If a robot's shoulder overruns, this part must stop it. It is fixed on the reducer's case, and two crush tubes on the arm run into it, one at each end of travel.

Take the joint axis, the case's flange face and the part's middle (0°) as datum. The flange has M8 case screws on a 169 mm circle at −30°, 0° and 30°. They must go on clamping the 22 mm flange. Two hardened 10 mm dowels at ±15° stand 14 mm proud, and their spacing scatters by a few hundredths.

The part lies in a moving track between radii of 75 and 96.8 mm, whose floor is 33 mm above the flange. Each tube is 15.9 mm across, centred 23.5 mm up. On contact its axis is tangent to an 84.3 mm radius at ±56°, and its flat end lies 26 mm from there towards the middle. It pushes with 25 kN at first, then 19. Make 1,000 a year.

The tubes fold evenly only if they are met squarely. Both ends are therefore milled flat at right angles to the arriving tube, not along a radius. The part becomes an arc of about 77°.

It fills the track with 1.5 mm to spare on the inside and 0.5 mm on the outside: radii 76.5 to 96.3 mm, and 31.5 mm high. That height just covers the tube, whose upper edge is at 31.4 mm. Outwards the flat ends cover it too: measured across the tube from the joint axis, they reach 92.5 mm, and the tube's outer edge is at 92.3 mm. With 1.5 mm to spare on the outside as well, and corners rounded by 0.5 mm, they would stop 1.25 mm inside that edge, so most of the 1.5 mm wall would meet nothing there and the first fold might start askew. The corners are therefore rounded by only 0.2 mm.

The dowels carry the blow. The tube's 25 kN pass 39 mm beside the middle of the pair, whose pins stand 43.7 mm apart, so the nearer dowel takes 33 kN if the screws' friction is left out. Bearing over 14 mm, this 10 mm dowel presses the steel with about 240 MPa, which C45 takes; the 420 MPa of shear in the dowel itself are no trouble to a hardened pin. The dowel holes are reamed to 10.07 mm, because tighter ones might not go over both pins.

The three case screws pass through the part and clamp it with the flange. Their heads are sunk until 10 mm of steel remain below, so M8 × 50 reaches 18 mm into the housing and no head stands in the track. The part is milled from bar and blackened.

The model, in FreeCAD:

```python
"""J2 stop sector."""

import math
import FreeCAD as App
import Part
from FreeCAD import Vector

RANGE = {"J1": (-165, 165), "J2": (-70, 95), "J3": (-75, 85), "J4": (-180, 180), "J5": (-115, 115), "J6": (-360, 360)}
CLEAR = {3: 3.4, 4: 4.5, 5: 5.5, 6: 6.6, 8: 9, 10: 11, 12: 13.5, 14: 15.5}
CAP_HEAD = {3: (5.5, 2.5), 4: (7, 3), 5: (8.5, 4), 6: (10, 5), 8: (13, 6), 10: (16, 8), 12: (18, 10), 14: (21, 12)}  # ISO 4762: head, key
J2_STOP_DOWEL = (10, 28)


def sin(degrees):
    return math.sin(math.radians(degrees))


def cos(degrees):
    return math.cos(math.radians(degrees))


def ring(circle, count, start=0):
    """Spots evenly spaced on a bolt circle of that diameter."""
    return tuple((circle / 2 * cos(start + 360 * k / count), circle / 2 * sin(start + 360 * k / count)) for k in range(count))


# cycloidal reducer size 60, 121 to 1, 600 N m
GEAR_BODY = 150  # diameter
GEAR_CIRCLE = 169
GEAR_SCREW = 8
CASE_SCREWS = 12
SECTOR_SCREWS = 3  # the first case screws of J2 and J3 also hold a stop sector
SECTOR_LEAD = 180 / CASE_SCREWS * (SECTOR_SCREWS - 1)  # from the first of them to the sector's middle
J2_POCKET = 194  # diameter
OVERTRAVEL, BUFFER_ANGLE = 2.5, 39  # degrees: past the range; from the lug's middle to where a buffer is tangent
SECTOR_FLOOR = 10
SECTOR_PLAY, SECTOR_RIM_PLAY = 1.5, 0.5  # room to the track's inner and outer wall; the rim must reach past the buffers' outer edge
SECTOR_PIN_PLAY = 0.07  # of its two dowels in a sector, for the scatter of their distance in the bought case

# Hard stop. A steel sector, pinned to the reducer's case, runs in a track in the arm's pocket; a cast lug parts the two ends of the track.
#
# In each end a steel dog leans on the lug and holds the buffer, a tube of annealed mild steel. In a crash the tube folds at an even force,
# by two thirds of its free length at most, and is then changed with its dog. At full speed, reach and load, rotor included and brake open:
#   J2: 232 J and 432 N m of weight fold it by 17 of 27 mm at 19 kN;  J3: 86 J and 140 N m by 13 of 21 mm at 9 kN.
# The first fold takes 25 and 13 kN: 60 and 50 MPa on the lug, 420 and 360 MPa of shear in the more loaded pin
# if the screws' friction is left out, and half the torque
# at which the reducer's case would slip.
NOSE = 26  # from where the buffer is tangent to its free end
SECTOR_T = 31.5


def drill(spots, d, z, depth):
    """Cutters for holes that go down from z."""
    return [Part.makeCylinder(d / 2, depth, Vector(x, y, z - depth)) for x, y in spots]


def sunk(spots, size, thickness, floor):
    """Counterbores, and the screw holes under them."""
    return drill(spots, CAP_HEAD[size][0] + 1, thickness, thickness - floor) + drill(spots, CLEAR[size], floor, floor)


def sector_blank():
    """Blank of the stop's fixed half. Its ends meet the buffers squarely."""
    low, high = RANGE["J2"]
    inner = GEAR_BODY / 2 + SECTOR_PLAY
    outer = J2_POCKET / 2 - 0.2 - SECTOR_RIM_PLAY
    meets = 180 - (high - low) / 2 - OVERTRAVEL - BUFFER_ANGLE

    def corner(r, side):
        angle = side * (meets - math.degrees(math.asin(NOSE / r)))
        return Vector(r * cos(angle), r * sin(angle), 0)

    a, b = corner(outer, -1), corner(outer, 1)
    c, d = corner(inner, 1), corner(inner, -1)
    outline = Part.Wire([
        Part.Arc(a, Vector(outer, 0, 0), b).toShape(),
        Part.LineSegment(b, c).toShape(),
        Part.Arc(c, Vector(inner, 0, 0), d).toShape(),
        Part.LineSegment(d, a).toShape(),
    ])
    blank = Part.Face(outline).extrude(Vector(0, 0, SECTOR_T))
    corners = [e for e in blank.Edges if e.BoundBox.ZLength > SECTOR_T / 2]
    return blank.makeFillet(0.2, corners)  # a larger radius would bare the buffers' outer edge


spots = ring(GEAR_CIRCLE, 2 * CASE_SCREWS, -SECTOR_LEAD)[:2 * SECTOR_SCREWS - 1]
holes = sunk(spots[::2], GEAR_SCREW, SECTOR_T, SECTOR_FLOOR)
holes += drill(spots[1::2], J2_STOP_DOWEL[0] + SECTOR_PIN_PLAY, SECTOR_T, SECTOR_T)

result = sector_blank()
for hole in holes:
    result = result.cut(hole)
Part.show(result)
```
